A fine spiral spring takes up the play in a vacuum gauge's gears. This ring ties the spring's inner end to the pointer's shaft. Lengths are measured forward from the front face of the shaft's gear teeth.

- Shaft: 2.025 mm in diameter. The teeth behind the datum are 3.84 mm across and can serve as a stop.
- Spring: bronze ribbon, 0.05 mm thick and 0.8 wide, centred 2.1 mm from the datum. Its end is a straight radial leg that stops 1.1 mm from the shaft's axis.
- The first turn runs at 2.4 mm radius and closes in as the spring winds, so stay within 2.0 mm radius.
- A fixed plate limits the length to 3.9 mm.
- Torque: up to 0.031 N mm, without slip, for 100,000 cycles.
- -50 to +60 °C, dry. We need 50,000 a year.

The spring must sit at a set height and never slip, though its torque is tiny: 0.031 N mm is 0.03 N at the shaft's surface. A press fit is ample. The bore is 2.0 mm on a 2.025 mm shaft, and the ring is pushed on until it meets the gear teeth, which sets the spring's height without a gauge.

A 0.1 mm countersink at that end leads it onto the shaft.

The outside is 3.6 mm. That leaves 0.6 mm to the first turn at rest, and a wall of 0.8 mm to hold the leg. A 0.85 mm hole through one side of the wall, 2.1 mm from the teeth, takes the 0.8 mm ribbon edge to edge. About 0.7 mm of the leg lies in it for the solder to grip. The ring is 3.4 mm long, so nearly 0.9 mm of metal stays in front of the hole.

Turned from C360 brass rod and cross drilled, it cuts cleanly and takes solder.

The model, in CadQuery:

```python
"""Collet. It is pressed on, countersink first, until it seats on the pinion's teeth.

Z = 0 is the end that meets the teeth, and forward is -Z. TEETH_LEVELS and HAIR_LEVEL
count forward from a plane 0.1 mm in front of the teeth.
"""

import cadquery as cq

SHAFT_D = 2
TEETH_LEVELS = (-2.1, -0.1)
COLLET_D, COLLET_H, COLLET_HOLE, COLLET_LEAD, HAIR_LEVEL = 3.6, 3.4, 0.85, 0.1, 2

collet = (
    cq.Workplane("XY")
    .circle(COLLET_D / 2)
    .extrude(-COLLET_H)
    .faces(">Z")
    .workplane()
    .cskHole(SHAFT_D, SHAFT_D + 2 * COLLET_LEAD, 90)
)
hair_hole = (
    cq.Workplane("YZ")
    .center(0, TEETH_LEVELS[1] - HAIR_LEVEL)
    .circle(COLLET_HOLE / 2)
    .extrude(COLLET_D)
)

result = collet.cut(hair_hole)
```
